A loose lid covers the front of a laboratory bath, and this piece under it keeps it from sliding forwards or sideways off the tank's mouth, while a fixed plate stops it at the rear. Measured from the tank's front wall and the deck's top, the mouth is 174 mm wide with 28 mm corners, its edge is rounded down to 6.2 mm below the deck, the highest liquid mark ends 9.4 mm below, a baffle crosses 183 mm behind the front wall, and the stainless lid's flat underside lies 11.8 mm above the deck and ends 179.6 mm back. It must drop in easily by hand, return condensate to the bath, and stand vapour of water, glycol or oil from -40 to +200 °C; 2,000 are made yearly.

To locate the lid, the lip has to reach past the rounded edge of the mouth, yet stay out of the liquid. That leaves a window from 6.2 to 9.4 mm below the deck. The lip ends at 9 mm, so 2.8 mm of it faces straight wall.

It is one strip of 304, 1.21 mm thick and 20.8 mm high, cut by laser and bent to a U. The same steel as the lid lets it be welded on and resists the vapour.

The U is 171 mm wide outside with 26.5 mm corners. This leaves 1.5 mm at the front and at each side: enough to drop in by hand, and little enough to keep the lid in place. Its legs end with the lid's flat, 3.4 mm before the baffle. The fixed plate stops the lid at the rear, so the lip needs no rear wall. Condensate that runs down the strip drips inside the tank's walls.

CAD program (CadQuery, mm):

```python
"""Lid lip. z = 0 is the lid's top, 13 mm above the deck's; y = 0 lies 38 mm before the tank's front wall."""

import cadquery as cq

SHEET = 1.21
TANK_W = 174
TANK_FRONT = 38
TANK_CORNER = 28
LID_REAR = 220
LIP_H, LIP_PLAY = 22, 1.5
FROM_X_AXIS = (True, False, False)
width = TANK_W - 2 * LIP_PLAY
front = TANK_FRONT + LIP_PLAY
corner = TANK_CORNER - LIP_PLAY
height = LIP_H
rear = LID_REAR - 2 * SHEET

band = (
    cq.Workplane("XY", origin=(0, front, -height))
    .box(width, rear - front, height - SHEET, centered=FROM_X_AXIS)
    .edges("|Z and <Y")
    .fillet(corner)
)

# open at the rear
inside = (
    cq.Workplane("XY", origin=(0, front + SHEET, -height))
    .box(width - 2 * SHEET, rear - front - SHEET, height - SHEET, centered=FROM_X_AXIS)
    .edges("|Z and <Y")
    .fillet(corner - SHEET)
)

result = band.cut(inside)
```
